Two of these pieces close round a pair of V flanges and hold a robot's forearm to the joint at each of its ends. The flanges meet at z = 0. Each has a Ø71 rim with a 2 mm land, then a flank at 20° to the face that runs down to a Ø63 neck; the faces touch between Ø44 and Ø71. The neighbours' shoulders stand 5.5 mm to each side of z = 0, and the housings beside the joints are Ø89 and Ø90; the closed pair should not stand more than 1 mm proud of them. The joint carries about 50 N m of bending at rest and 190 N m if the arm stalls against an obstacle. A fitter must open it on site with a hex key. The yearly need is 240, in oil mist.

A ring is turned from 7075-T6 with the V groove inside, then cut into halves that leave a 1 mm gap when closed, so the flanks seat before the halves touch. The groove clears the rim by 0.5 mm, so only the flanks bear. At Ø89 × 10 mm the ring stays within the housings' outline and 0.5 mm off each shoulder; only the corners of the screw heads stand about 0.7 mm proud.

Each half has one clearance hole with an open notch for the screw's head and one M4 thread, so two identical halves make a pair. The M4×16 screws reach 7 mm into the thread, which suits aluminium.

At 4 kN a screw, the flanks press the faces with about 2π × 4 / 2 / tan 28° = 24 kN. The faces then start to lift at about 290 N m. Friction round the ring may take a third of that before 190 N m is reached, so the joint needs a proof test. The metal between notch and groove is only about 1 mm thick.

The model, in build123d:

```python
"""Collar clamp half."""

import math
from types import SimpleNamespace as Sizes
from build123d import *

WRIST_STEP = 116  # from each wrist axis to the next
EDGE = 0.4  # lead-in on every turned edge
PITCH = {2.5: 0.45, 3: 0.5, 4: 0.7, 5: 0.8, 6: 1, 8: 1.25}
CLEARANCE = {2.5: 2.9, 3: 3.4, 4: 4.5, 5: 5.5, 6: 6.6, 8: 9}
DRILL_POINT = 140


def screws(size, length, count, circle, start=0):
    return Sizes(size=size, length=length, count=count, circle=circle, start=start)


def ring(bore, outside, width):
    return Sizes(bore=bore, outside=outside, width=width)


LARGE = Sizes(
    name="Large", radius=60, wall=5, front=70, branch=66, front_edge=0.6,
    seam=-35, slant=20, lap=8, cap_face=-73, cap_lean=9, cap_wall=2.5, cap_screw_angles=(50, 130, 230, 310),
    cap_waist=(0.3, 2, 3, 2.6, 1.5), cap_bead=0, cap_edge=3,  # the waist: how far the cap's flank is set in, from rim to face
    mouth=112, retainer_top=70, retainer_screws=screws(4, 12, 8, 101, 22.5),
    branch_room=60, gear_wall=50,
    main_top=63, main=ring(60, 90, 13), seal=ring(70, 80, 5), flange_pilot=4, flange_screws=screws(5, 20, 8, 49, 22.5), flange_grip=11, flange_pocket=60,
    hub_collar=68, hub_collar_width=3.5, boss=ring(25, 42, 4), cup=ring(62, 63, 31), cup_screws=screws(5, 16, 8, 33), block=3,
    spline=ring(64.2, 85, 10), spline_screws=screws(4, 16, 16, 75, 11.25), cam_web=4, cam_pilot=4, cam_screws=screws(3, 10, 4, 31, 45),
    can=88, can_pilot=64, can_lip=3, can_screws=screws(3, 45, 4, 82, 22.5), stator=ring(48, 76, 20), coil=4, poles=16, slots=18, rotor_bore=38,
    front_bearing=ring(40, 52, 7), rear_bearing=ring(35, 44, 5), spring_waves=4, shaft_bore=22, shaft_tail=34, shaft_flats=32,
    tube=ring(18, 20, 0), tube_bearing=ring(20, 27, 4), tube_seal=ring(20, 26, 4),
    brake=ring(38, 68, 14), brake_disc=51, brake_screws=screws(3, 16, 3, 59, 0),
    post_screws=screws(3, 6, 4, 82, 45), motor_ring=52, output_ring=36,
    board=102, board_flat=45, board_notch=(-32, 17, 10), lead=2.4, lead_circle=72,
    ratio=120, rated=140, peak=215)
WRIST = Sizes(
    name="Wrist", radius=45, wall=4.5, front=51, branch=51, front_edge=1,
    seam=-38, slant=15, lap=7, cap_face=-70, cap_lean=6, cap_wall=2, cap_screw_angles=(65, 155, 245, 335),
    cap_waist=(0.3, 1.2, 1.6, 1.6, 1.6), cap_bead=6, cap_edge=4,
    mouth=82, retainer_top=49.5, retainer_screws=screws(3, 10, 12, 73, 15),
    branch_room=45, gear_wall=37,
    main_top=43, main=ring(40, 65, 10), seal=ring(50, 58, 4), flange_pilot=3, flange_screws=screws(4, 14, 6, 24, 30), flange_grip=8, flange_pocket=37,
    hub_collar=47, hub_collar_width=3, boss=ring(17, 31, 3), cup=ring(42.2, 43, 25), cup_screws=screws(4, 12, 6, 24), block=2.5,
    spline=ring(44.2, 60, 8), spline_screws=screws(3, 14, 12, 54, 15), cam_web=3, cam_pilot=3.5, cam_screws=screws(2.5, 8, 4, 20.5, 45),
    can=62, can_pilot=44, can_lip=2, can_screws=screws(3, 35, 4, 56, 30), stator=ring(30, 50, 14), coil=3, poles=10, slots=12, rotor_bore=26,
    front_bearing=ring(25, 37, 7), rear_bearing=ring(25, 32, 4), spring_waves=3, shaft_bore=16, shaft_tail=24.5, shaft_flats=23.5,
    tube=ring(13, 15, 0), tube_bearing=ring(15, 21, 4), tube_seal=ring(15, 20, 3),
    brake=ring(28, 48, 12), brake_disc=35, brake_screws=screws(2.5, 12, 3, 41, 0),
    post_screws=screws(3, 6, 4, 56, 45), motor_ring=46, output_ring=30,
    board=78, board_flat=34.5, board_notch=(-25, 10, 8), lead=1.5, lead_circle=46.5,
    ratio=100, rated=28, peak=56)
WEB = 6.5  # carries the circular spline in front and the motor behind
LIP = 1.5  # the cable tube's shoulder, and the rear plate's spigot
SPRING_LIP = 1.2
SPRING_ROOM = 1.3
SHIM = 0.2  # diamond-coated, on both sides of the hub; the flange's is picked to nip the bearing's inner ring
PINCH = 0.15  # the bearing's outer ring stands so far above the face that the retainer is screwed to
GROMMET = 1.5
ENCODER_RING = 4
ENCODER_GAP = 0.7
RING_GAP = 0.8
RING_LIP = 0.7
READ_HEAD = (10, 5, 1.8)
GASKET_ROOM = 1.1
for j in (LARGE, WRIST):  # the stack, from the output bearing back to the board
    j.main_seat = j.main_top - j.main.width
    j.hub_top = j.main_top - j.flange_pilot
    j.hub_face = j.hub_top - SHIM
    j.mouth_floor = j.main_top - PINCH
    j.hub_back = j.main_seat - j.hub_collar_width
    j.boss_top = j.main_seat - 1
    j.cup_floor = j.boss_top - j.boss.width
    j.cup_rim = j.boss_top - j.cup.width
    j.spline_seat = j.cup_rim - 1
    j.spline_top = j.spline_seat + j.spline.width
    j.can_top = j.spline_seat - WEB
    j.can_groove = j.can_top + WEB / 2
    j.shaft_top = j.cup_rim + j.cam_pilot
    j.front_bearing_seat = j.spline_seat - j.can_lip - j.front_bearing.width
    j.stack_top = j.front_bearing_seat - 0.5 - j.coil
    j.stack_back = j.stack_top - j.stator.width
    j.can_back = j.stack_back - j.coil - 2
    j.rear_bearing_seat = j.can_back + LIP - j.rear_bearing.width
    j.spring_seat = j.rear_bearing_seat - SPRING_ROOM
    j.plate_back = j.spring_seat - SPRING_LIP
    j.plate = round(j.can_back - j.plate_back, 1)
    j.brake_back = j.plate_back - j.brake.width
    j.motor_track = j.brake_back - ENCODER_GAP - ENCODER_RING
    j.shaft_back = j.motor_track + RING_LIP
    j.tube_seal_top = j.shaft_back + j.tube_bearing.width + 0.5 + j.tube_seal.width
    j.tube_back = j.motor_track - RING_GAP - ENCODER_RING
    j.board_seat = j.tube_back - ENCODER_GAP - READ_HEAD[2]
    j.post = round(j.plate_back - j.board_seat)
    j.board_hole = j.tube.bore + 2 * GROMMET
    j.rim = j.seam - j.lap + GASKET_ROOM
    j.retainer_grip = j.retainer_top - j.main_top - j.retainer_screws.size - 0.2
LARGE.sockets = {"branch power": ("Large power socket", 17.5, 0, -90), "branch control": ("Control socket", 27, 15, -90),
                 "shaft power": ("Large power socket", 9, 41, 180), "wrist feed": ("Wrist power socket", -5.5, 41, 180), "shaft control": ("Control socket", -18, 31, 180),
                 "motor": ("Large motor socket", -38, -17, 0), "brake": ("Brake socket", -23, 17, 90), "thermistor": ("Thermistor socket", -25, 2, 0)}
WRIST.sockets = {"branch power": ("Wrist power socket", 10.5, -9, -90), "branch control": ("Control socket", 19, 3.5, -90),
                 "shaft power": ("Wrist power socket", 8, 33, 180), "shaft control": ("Control socket", -4, 21, 180), "tool": ("Tool lead socket", -5.5, 33, 180),
                 "motor": ("Wrist motor socket", -29, -13, 0), "brake": ("Brake socket", -17.5, 11.5, 90), "thermistor": ("Thermistor socket", -17.5, -10, 0)}
LARGE.ties, LARGE.tie_span = {"branch": (42, 1.5, -90), "shaft": (2, 15, 180)}, 11
WRIST.ties, WRIST.tie_span = {"branch": (31.5, -7, -90), "shaft": (5, 11.5, 180)}, 7.5
LARGE.v = Sizes(neck=90, rim=100, land=3, length=9, pilot=70, pin=5, pin_at=40, clamp=120, width=13, screw=screws(5, 16, 2, 111), grip=7, notch=9)
WRIST.v = Sizes(neck=63, rim=71, land=2, length=5.5, pilot=44, pin=4, pin_at=27, clamp=89, width=10, screw=screws(4, 16, 2, 80), grip=8, notch=8)
V_ANGLE = 20
CLAMP_GAP = 1
LARGE.face, WRIST.face = LARGE.front + LARGE.v.length, WRIST_STEP - WRIST.branch - WRIST.v.length
LARGE.flange_back, WRIST.flange_back = LARGE.front + 0.5, 49


def tan(degrees):
    return math.tan(math.radians(degrees))


def half_section(*corners, edge=EDGE):
    """A turned piece's half section from (radius, z) corners. Square outside corners are broken by edge, or by a corner's third number."""
    points = [Vector(c[0], c[1]) for c in corners]
    way = sum(a.cross(b).Z for a, b in zip(points, points[1:] + points[:1]))
    outline = []
    for corner, before, here, after in zip(corners, points[-1:] + points, points, points[1:] + points[:1]):
        come, go = here - before, after - here
        size = min(corner[2] if len(corner) > 2 else edge, 0.4 * come.length, 0.4 * go.length)
        if size and here.X and come.cross(go).Z * way > 0 and come.get_angle(go) > 60:
            outline += [here - come.normalized() * size, here + go.normalized() * size]
        else:
            outline.append(here)
    with BuildSketch(Plane.XZ) as section:
        Polygon(*(outline if way > 0 else outline[::-1]), align=None)
    return section.sketch


def thread_depth(size, engaged):
    return engaged + 1.5 * PITCH[size] + 0.1


def core_depth(size, depth):
    return depth + 1.5 * PITCH[size] + 0.1


def cut_hole(*steps, point=True):
    """A blind hole along -z at each current place, from (diameter, depth) steps."""
    corners, top = [(0, 0)], 0
    for diameter, depth in steps:
        corners += [(diameter / 2, -top), (diameter / 2, -depth)]
        top = depth
    corners.append((0, -top - point * steps[-1][0] / 2 / tan(DRILL_POINT / 2)))
    add(Solid.revolve(half_section(*corners, edge=0).face(), 360, Axis.Z), mode=Mode.SUBTRACT)


def cut_thread(size, engaged, point=True):
    """A blind tapped hole for a screw that goes in so far."""
    depth = thread_depth(size, engaged)
    cut_hole((size, depth), (size - PITCH[size], core_depth(size, depth)), point=point)


def clamp_section(v):
    bore, root, half = v.neck / 2 + 1, v.rim / 2 + 0.5, v.width / 2
    flank = [(r, v.land + (v.rim / 2 - r) * tan(V_ANGLE)) for r in (bore, root)]
    return half_section((bore, -half), (v.clamp / 2, -half), (v.clamp / 2, half), (bore, half), (*flank[0], 0), flank[1], (root, -flank[1][1]), (bore, -flank[0][1], 0))


def clamp_screw_place(v):
    return Pos(v.screw.circle / 2, CLAMP_GAP / 2 + v.grip, 0) * Rot(-90, 0, 0)


v = WRIST.v

with BuildPart() as part:
    revolve(clamp_section(v), Axis.Z)
    split(bisect_by=Plane.XZ.offset(-CLAMP_GAP / 2), keep=Keep.BOTTOM)
    with BuildSketch(Plane(clamp_screw_place(v))):
        SlotCenterPoint((v.notch, 0), (0, 0), v.notch)
    extrude(amount=v.clamp / 4, mode=Mode.SUBTRACT)
    with Locations(clamp_screw_place(v)):
        cut_hole((CLEARANCE[v.screw.size], v.grip), point=False)
    with Locations(Pos(-v.screw.circle / 2, CLAMP_GAP / 2, 0) * Rot(90, 0, 0)):
        cut_thread(v.screw.size, v.screw.length - v.grip - CLAMP_GAP)

result = part.part
```
